On a spraying drone, three electric leads run from each folding arm into the frame. Folding the arm tugs on them, and that pull must not reach the plugs. We need something that holds the leads where they enter the frame.

- Seat: a round recess, 30 mm across and 5 mm deep, with a 26 mm hole on through its floor. A flat metal face with a 26 mm hole closes it.
- Leads, in one row through the seat's centre: 6.5 mm leads at −4.3 and +2.3 mm, and a 3.5 mm lead at +7.4 mm.
- It goes on after the leads are laid, and comes off again for repairs.
- Outdoors, 0 to 40 °C, damp.
- 400 a year.

The leads have to be gripped without cutting their insulation, so the part is soft: EPDM, which stands weather and water. It is a flat shape, so a laser cuts it from 6 mm sheet without a tool.

The disc is 29.8 mm across, for an easy fit in the 30 mm recess. It is 1 mm thicker than the recess is deep, so the closing face squeezes its outer 1.9 mm and holds it in place.

The two thick leads share one slot, 12.4 × 5.9 mm, and the thin one has a 2.9 mm hole. Each opening is 0.6 mm under its lead's size, so the rubber is already tight before it is squeezed. A slit 0.6 mm wide runs from the slot through the small hole to the rim. It lets the disc open round leads that are already in place.

The model, in FreeCAD:

```python
"""Lead grip. Slipped over an arm's leads, on which it is tight; the closing face squeezes it in its seat, so that folding doesn't pull on the plugs."""

import FreeCAD as App
import Part
from FreeCAD import Vector

GRIP_SEAT = 30
GRIP_T = 6
GRIP_SQUEEZE = 0.6
ARM_LEAD = 6.5
SIGNAL_LEAD = 3.5
LEAD_RISES = {"signal": 7.4, "plus": 2.3, "minus": -4.3}  # one above the other, through the arm and its fold

grip = Part.makeCylinder(GRIP_SEAT / 2 - 0.1, GRIP_T)

# slot for the plus and minus leads
x = (LEAD_RISES["plus"] + LEAD_RISES["minus"]) / 2
r = (ARM_LEAD - GRIP_SQUEEZE) / 2
x1 = x - (2 * ARM_LEAD - GRIP_SQUEEZE) / 2 + r
x2 = x + (2 * ARM_LEAD - GRIP_SQUEEZE) / 2 - r
slot = Part.Wire([
    Part.LineSegment(Vector(x1, -r, 0), Vector(x2, -r, 0)).toShape(),
    Part.Arc(Vector(x2, -r, 0), Vector(x2 + r, 0, 0), Vector(x2, r, 0)).toShape(),
    Part.LineSegment(Vector(x2, r, 0), Vector(x1, r, 0)).toShape(),
    Part.Arc(Vector(x1, r, 0), Vector(x1 - r, 0, 0), Vector(x1, -r, 0)).toShape(),
])
grip = grip.cut(Part.Face(slot).extrude(Vector(0, 0, GRIP_T)))

# signal lead
grip = grip.cut(Part.makeCylinder((SIGNAL_LEAD - GRIP_SQUEEZE) / 2, GRIP_T, Vector(LEAD_RISES["signal"], 0, 0)))

# slit to slip it over the leads
grip = grip.cut(Part.makeBox(GRIP_SEAT, 0.6, GRIP_T, Vector(0, -0.3, 0)))

result = grip.removeSplitter()
Part.show(result)
```
